- Carries four glue heads side by side on a vertical slide.
- Datum: the middle of the row and the valves' axis.
- Slide plate behind: M5 screws from the rear, 40 mm either side, 72 and 98 up; 6 mm dowels 50 mm either side, 92 up, 4 mm proud.
- Heads in front, at 40 and 120 mm either side. Each is clamped from the front by two M4 screws with 7 mm square nuts, 29 mm left of its centre, 40 and 58 up.
- Each head also has two 6 mm pins, 43 mm apart, 82 up, 3.4 mm proud, to keep it plumb.
- Any head must shift up to 20 mm to the right for other shells.
- Needle tips: 36 mm below the datum, 100 mm ahead of the mounting face.
- Added load: 5 kg at the needles.
- Quantity: 150 yearly.

Shifting the heads asks for slots; keeping them upright asks for a straight guide. The bar has both. Four pairs of slots, 26.5 x 4.5 mm, pass the clamping screws over the 20 mm of shift. A groove 6.04 mm wide and 4 mm deep runs along the front for the pins. With 0.04 mm of play over 43 mm, a head can lean at most 0.05 degrees before it is clamped.

On the rear, two tracks 7.4 mm wide and 4.5 mm deep keep the square nuts from turning, so one key in front does the whole adjustment.

The bar is 316 x 76 x 10 mm, milled from both sides in 6061 to keep the slide light. The added 49 N, 110 mm ahead of its rear face, tips it with 5.4 N m. Screw rows 26 mm apart take that with about 210 N, shared by two M5. The screws thread into the bar itself, and two reamed holes fit the dowels. Edges that a hand meets are to be broken 0.3 mm at 45 degrees, which the program does not draw.

CAD program (build123d, mm):

```python
"""Valve bar. The origin is the middle of its front face, 70 mm above the brief's datum; x runs to the right, y to the rear, z up."""

from build123d import *

PX = (1, 0, 0)
PY = (0, 1, 0)
PZ = (0, 0, 1)
CENTRE = [(0, 0)]


def both(offset, about=0):
    return [about - offset, about + offset]


def row(count, pitch, about=0):
    return [about + (k - (count - 1) / 2) * pitch for k in range(count)]


def grid(firsts, seconds):
    return [(a, b) for a in firsts for b in seconds]


def around(centres, pattern):
    return [(a + da, b + db) for a, b in centres for da, db in pattern]


CLEAR = {3: 3.4, 4: 4.5, 5: 5.5, 6: 6.6, 8: 9}
LEAD_IN, SLIP = 0.5, 0.04
DOWEL_D = 6
DOWEL_SLIP = 6.02
HEAD_PITCH = 80
BAR_SIZE = (316, 10, 76)
BAR_Z = 440
BAR_SCREWS, BAR_DOWELS = grid(both(40), (2, 28)), grid(both(50), [22])
VALVE_Z = 370
STAGE_Z = 82
PITCH_TRIM, PITCH_SCREWS, NUT_TRACK = 20, grid([-29], (40, 58)), (7.4, 4.5)
GUIDE_GROOVE = (DOWEL_D + SLIP, 4)


def on(face, level, points=CENTRE):
    """Places on the face that looks toward `face` at that level; each place's z points out of the face."""
    axis = [abs(v) for v in face].index(1)
    return [Plane((*p[:axis], level, *p[axis:]), x_dir=PY if axis == 0 else PX, z_dir=face).location for p in points]


def span(size):
    return sorted(size) if isinstance(size, (tuple, list)) else both(size / 2)


def prism(sketch, axis, length, mode=Mode.ADD):
    """Extrudes a sketch drawn in the other two coordinates along an axis."""
    start, end = span(length)
    plane = {PX: Plane.YZ.offset(start), PY: Plane.XZ.offset(-start), PZ: Plane.XY.offset(start)}[axis]
    extrude(plane * sketch, amount=end - start, dir=axis, mode=mode)


def outline(*corners):
    """A polygon; a corner's third number is its radius."""
    if sum(a[0] * b[1] - a[1] * b[0] for a, b in zip(corners, corners[1:] + corners[:1])) < 0:
        corners = corners[::-1]
    with BuildSketch() as sketch:
        Polygon(*(c[:2] for c in corners), align=None)
        for x, y, radius in (c for c in corners if len(c) == 3):
            fillet(sketch.vertices().sort_by_distance((x, y, 0))[0], radius)
    return sketch.sketch


def pads(points, width, height, radius=0):
    with BuildSketch() as sketch:
        with Locations(*points):
            RectangleRounded(width, height, radius) if radius else Rectangle(width, height)
    return sketch.sketch


def slots(points, length, width, turn=0):
    with BuildSketch() as sketch:
        with Locations(*points):
            SlotOverall(length, width, rotation=turn)
    return sketch.sketch


def turned(places, *rim, mode=Mode.ADD):
    """A round body at each place, through (diameter, z) of its rim."""
    corners = [(0, rim[0][1]), *((d / 2, z) for d, z in rim if d), (0, rim[-1][1])]
    with BuildPart(mode=Mode.PRIVATE) as body:
        revolve(Plane.XZ * outline(*corners), Axis.Z)
    with Locations(*places):
        add(body.part, mode=mode)


def stepped(places, start, *steps, mode=Mode.ADD):
    """A shaft from z = start; each step is (diameter, the z where it ends)."""
    starts = [start, *(z for _, z in steps)]
    turned(places, *(p for (d, z), z0 in zip(steps, starts) for p in ((d, z0), (d, z))), mode=mode)


def drilled(places, d, depth):
    stepped(places, 0, (d, -depth), mode=Mode.SUBTRACT)


def seat(places, d, depth):
    """An H7 bore with its lead-in."""
    turned(places, (d + 2 * LEAD_IN, 0), (d, -LEAD_IN), (d, -depth), mode=Mode.SUBTRACT)


length, thickness, height = BAR_SIZE
clamps = around(grid(row(4, HEAD_PITCH, PITCH_TRIM / 2), [VALVE_Z - BAR_Z]), PITCH_SCREWS)
with BuildPart() as bar:
    prism(pads(CENTRE, length, height, 2), PY, (0, thickness))
    prism(slots(clamps, PITCH_TRIM + CLEAR[4] + 2, CLEAR[4]), PY, (0, thickness), Mode.SUBTRACT)
    prism(pads([(0, z) for _, z in clamps[:2]], length, NUT_TRACK[0]), PY, (thickness - NUT_TRACK[1], thickness), Mode.SUBTRACT)
    prism(pads([(0, VALVE_Z + STAGE_Z - BAR_Z)], length, GUIDE_GROOVE[0]), PY, (0, GUIDE_GROOVE[1]), Mode.SUBTRACT)
    drilled(on(PY, thickness, BAR_SCREWS), 5, thickness)
    seat(on(PY, thickness, BAR_DOWELS), DOWEL_SLIP, thickness)

result = bar.part
```
